- Seals the underside of a compass capsule and takes up the change in volume of its 7 mL of silicone oil: about 0.25 mL either way between -20 and 60 °C, filled at 20 °C.
- Datum: the glue land on the polycarbonate floor, z toward the oil.
- The land begins at radius 15.2, inside a recess of radius 16.4.
- A rigid deck lies at z 1.6, and the back of the case at z -1.1. Touching either would build up pressure or draw a bubble.
- Supports on the back begin at radius 16.4, at z -0.4.
- The outer side meets air, sweat and salt water.
- Make 100,000 a year.

Soft enough to follow the oil, yet easy to glue: a thin moulded TPU dish does both. Its wall is 0.6 mm everywhere.

The rim is 32.4 mm across, with a flat land about 1 mm wide for the adhesive. From radius 15.1 a short cone rises 0.5 mm to a flat middle, 26 mm across. This puts the middle between z -0.1 and 0.5, with 1.1 mm free toward the deck and 1.0 mm toward the back.

A flat sheet clamped at radius 15.1 and bulging 0.95 mm would sweep about π × 15.1² × 0.95 / 3 = 227 mm³. The dish's stiffer middle moves more evenly, so I expect 0.25 mL at the same travel. That leaves 0.05 mm at the back, which is tight and needs a test in the heat.

CAD program (CadQuery, mm):

```python
"""Diaphragm. A soft dish. It moves 0.95 in or out as the oil's volume changes between -20 and 60 C, at 0.03 bar or less.

Drawn with z = 0 at the underside of the rim, 0.6 below the glue land; z runs toward the oil.
"""

import cadquery as cq

PLAY = 0.1
WALL_IN = 15.2
DIAPHRAGM_R = 16.2
DIAPHRAGM_T = 0.6
DISH_R = 13
DISH_H = 0.5

under = [(0, DISH_H), (DISH_R, DISH_H), (WALL_IN - PLAY, 0), (DIAPHRAGM_R, 0)]
diaphragm = (
    cq.Workplane("XZ")
    .polyline(under + [(r, z + DIAPHRAGM_T) for r, z in reversed(under)])
    .close()
    .revolve(360, (0, 0), (0, 1))
)

result = diaphragm
```
